- Closes the outside of a conveyor's square corner, where a chain turns round a sprocket.
- It covers 160 mm in height.
- It is screwed to steel pads on both sides of the corner. On each side, M4 threads lie 100 and 255 mm from the outer corner, in pairs 14 and 42 mm above the guard's lower edge.
- The pads are welded on and then drilled; their threads may be off by a few tenths.
- Across the end, two of these guards share a width of 678 mm with a 140 mm hatch between them.
- A flat rim sheet is welded inside its upper edge.
- Paint mist and frequent washing; knocks from trolleys and hips.
- 320 a year.

Washing would soon get under a coating at a cut edge, so I use bare 304 sheet, 1.5 mm thick. One laser-cut blank with a single bend makes the whole corner, with no seam where the knocks come.

Each leg is 268 mm long outside. That reaches 13 mm past the far screws, and two legs plus the hatch fill the end with about 1 mm at each joint. The bend's inner radius equals the sheet's thickness.

The eight holes are 5.3 mm for M4, so the guard still fits when the threads are a few tenths off. Button heads cover them.

The model, in FreeCAD:

```python
"""Corner guard."""

import math

import FreeCAD as App
import Part
from FreeCAD import Vector

LOOSE = {4: 5.3, 5: 6.6, 8: 11}  # holes of what is screwed to a welded frame; the frame's own are drilled after welding, from a template for each pattern
PAD_PITCH = 28
GUARD_T = 1.5
GUARD_H = 160
GUARD_LEG = 268
GUARD_PADS = (100, 255)
GUARD_PAD_Z = 28
UP = Vector(0, 0, 1)
RIGHT = Vector(1, 0, 0)
BACK = Vector(0, 1, 0)


def folded(leg, t, length, holes=()):
    """Sheet with two equal legs along x and y, along z about the origin, bent at an inner radius of one thickness. Holes: (middle, axis, diameter)."""
    z = -length / 2
    bend = 2 * t  # outer radius, and both coordinates of the bend's centre
    outer_mid = bend - bend * math.sqrt(0.5)
    inner_mid = bend - t * math.sqrt(0.5)

    profile = Part.Wire([
        Part.makePolygon([Vector(bend, 0, z), Vector(leg, 0, z), Vector(leg, t, z), Vector(bend, t, z)]),
        Part.Arc(Vector(bend, t, z), Vector(inner_mid, inner_mid, z), Vector(t, bend, z)).toShape(),
        Part.makePolygon([Vector(t, bend, z), Vector(t, leg, z), Vector(0, leg, z), Vector(0, bend, z)]),
        Part.Arc(Vector(0, bend, z), Vector(outer_mid, outer_mid, z), Vector(bend, 0, z)).toShape(),
    ])
    sheet = Part.Face(profile).extrude(UP * length)
    for middle, axis, d in holes:
        sheet = sheet.cut(Part.makeCylinder(d / 2, 3 * t, middle - axis * (1.5 * t), axis))
    return sheet


GUARD_SCREW_ZS = [GUARD_PAD_Z + side * PAD_PITCH / 2 for side in (-1, 1)]

holes = [(middle, axis, LOOSE[4]) for d in GUARD_PADS for z in GUARD_SCREW_ZS for middle, axis in ((Vector(d, 0, z - GUARD_H / 2), BACK), (Vector(0, d, z - GUARD_H / 2), RIGHT))]

result = folded(GUARD_LEG, GUARD_T, GUARD_H, holes)
Part.show(result)
```
